An overhead beam is bolted by its back to two columns. The beam is a box section 300 mm high with a 12 mm wall and 18 mm outer corners, too thin to hold the bolts. One part per column gives them a hold and a true face. Datum: the beam's mid-height, on the column's centre line.

- Eight M20 bolts come from the column side at x ±160, heights ±35 and ±105 mm. They reach 22.5 mm past the column's mating face.
- The mating head plate is 420 mm wide.
- It carries about 13 kN downwards and a tilting moment of 3 kNm.
- Both faces on one beam must lie in one plane after welding.
- Yearly need: 80.

The bolts set the thickness. At 24.5 mm the plate takes all 22.5 mm of thread, 1.1 diameters, and the bolt ends stop 2 mm short of the beam's wall. The top pair sees about 4 kN a bolt from the 3 kNm, little for M20.

The beam's back is flat for 264 mm between its corners. A height of 250 mm leaves 7 mm of flat above and below for the weld. The width is 420 mm, like the head plate, with 50 mm of metal outside the bolt lines.

The blank is laser cut from S235 and tapped, with 12 mm corner radii. Welding pulls the beam, so the face is ground only afterwards, together with the other one on that beam.

The model, in FreeCAD:

```python
"""Beam pad."""

import FreeCAD as App
import Part
from FreeCAD import Vector

HEAD_W = 420
HEAD_BOLT_X, HEAD_BOLT_ZS = 160, (-105, -35, 35, 105)
BEAM_PAD_H, BEAM_PAD_T = 250, 24.5
PLATE_R = 12
BACK = Vector(0, 1, 0)


def pair(half, centre=0):
    return (centre - half, centre + half)


pad = Part.makeBox(HEAD_W, BEAM_PAD_T, BEAM_PAD_H, Vector(-HEAD_W / 2, 0, -BEAM_PAD_H / 2))
corners = [
    e for e in pad.Edges
    if abs(e.BoundBox.YLength - BEAM_PAD_T) < 0.01
    and e.BoundBox.XLength < 0.01
    and e.BoundBox.ZLength < 0.01
]
pad = pad.makeFillet(PLATE_R, corners)

holes = [
    Part.makeCylinder(20 / 2, BEAM_PAD_T, Vector(x, 0, z), BACK)
    for x in pair(HEAD_BOLT_X)
    for z in HEAD_BOLT_ZS
]
pad = pad.cut(holes)

result = pad
Part.show(result)
```
